In a rover's leg, this link keeps the wheel carrier upright while the leg swings.

1. It joins two parallel 16 mm pins, 200 mm apart.
2. On each pin runs a plastic flange bush: 18 mm outside, 12 mm long with its 1 mm flange, rated for 80 MPa.
3. One pin offers 12.4 mm of width, the other 18.4 mm.
4. The line between the pins swings from 60 degrees below level to 60 above. A round drive cover of 39 mm radius lies in the same plane, its centre 105 mm straight above the first pin.
5. Load: 12 kN in compression and 11 kN in tension, at either end of the swing.
6. Dusty ground, slow rocking motion. 16 a year.

At 60 degrees up, the line between the pins passes 105 x cos 60 = 52.5 mm from the cover's centre. Only 13.5 mm is left on that side. A bar as wide as its 30 mm eyes would hit the cover, so the middle is waisted to 18 mm, which leaves 4.5 mm.

Thickness is 10 mm, so that the 12 mm bushes stand proud and take the rubbing. With 18 x 10 mm the rod buckles sideways at 9.87 x 69,000 x 1,500 / 200² = 26 kN, twice the load. Compression is 12,000 / 180 = 67 MPa, easy for 6061-T6. In tension the eyes are the narrowest place: beside the seat they keep (30 - 18) x 10 = 120 mm², and 11,000 / 120 = 92 MPa is a third of the yield strength. Over the rod's 10 mm the bushes see 12,000 / (16 x 10) = 75 MPa, just below their 80.

A laser blank is milled all round, and both 18 mm seats are bored, since their distance sets how upright the carrier stands.

The part in CadQuery (millimetres):

```python
"""Levelling rod."""

import math
import cadquery as cq


def sin(angle):
    return math.sin(math.radians(angle))


def cos(angle):
    return math.cos(math.radians(angle))


THIGH_LEN = 200
ROD_T = 10
ROD_EYE = 15
ROD_WAIST = 18
BUSH_D = 18
HOLLOW_R = 12

near, far, hollow = 17.5, THIGH_LEN - 17.5, ROD_WAIST / 2 + HOLLOW_R

# slope of the short straight flank between an eye and its hollow
slope = math.degrees(
    math.asin((ROD_EYE + HOLLOW_R) / math.hypot(near, hollow)) - math.atan2(hollow, near)
)
eye_x, eye_y = ROD_EYE * sin(slope), ROD_EYE * cos(slope)
neck_x, neck_y = near - HOLLOW_R * sin(slope), hollow - HOLLOW_R * cos(slope)
mid_x, mid_y = near - HOLLOW_R * sin(slope / 2), hollow - HOLLOW_R * cos(slope / 2)
waist = ROD_WAIST / 2

result = (
    cq.Workplane("XY")
    .moveTo(eye_x, -eye_y)
    .lineTo(neck_x, -neck_y)
    .threePointArc((mid_x, -mid_y), (near, -waist))
    .lineTo(far, -waist)
    .threePointArc((THIGH_LEN - mid_x, -mid_y), (THIGH_LEN - neck_x, -neck_y))
    .lineTo(THIGH_LEN - eye_x, -eye_y)
    .threePointArc((THIGH_LEN + ROD_EYE, 0), (THIGH_LEN - eye_x, eye_y))
    .lineTo(THIGH_LEN - neck_x, neck_y)
    .threePointArc((THIGH_LEN - mid_x, mid_y), (far, waist))
    .lineTo(near, waist)
    .threePointArc((mid_x, mid_y), (neck_x, neck_y))
    .lineTo(eye_x, eye_y)
    .threePointArc((-ROD_EYE, 0), (eye_x, -eye_y))
    .close()
    .extrude(ROD_T)
    .faces(">Z")
    .workplane(origin=(0, 0, ROD_T))
    .pushPoints([(0, 0), (THIGH_LEN, 0)])
    .hole(BUSH_D)
)
```
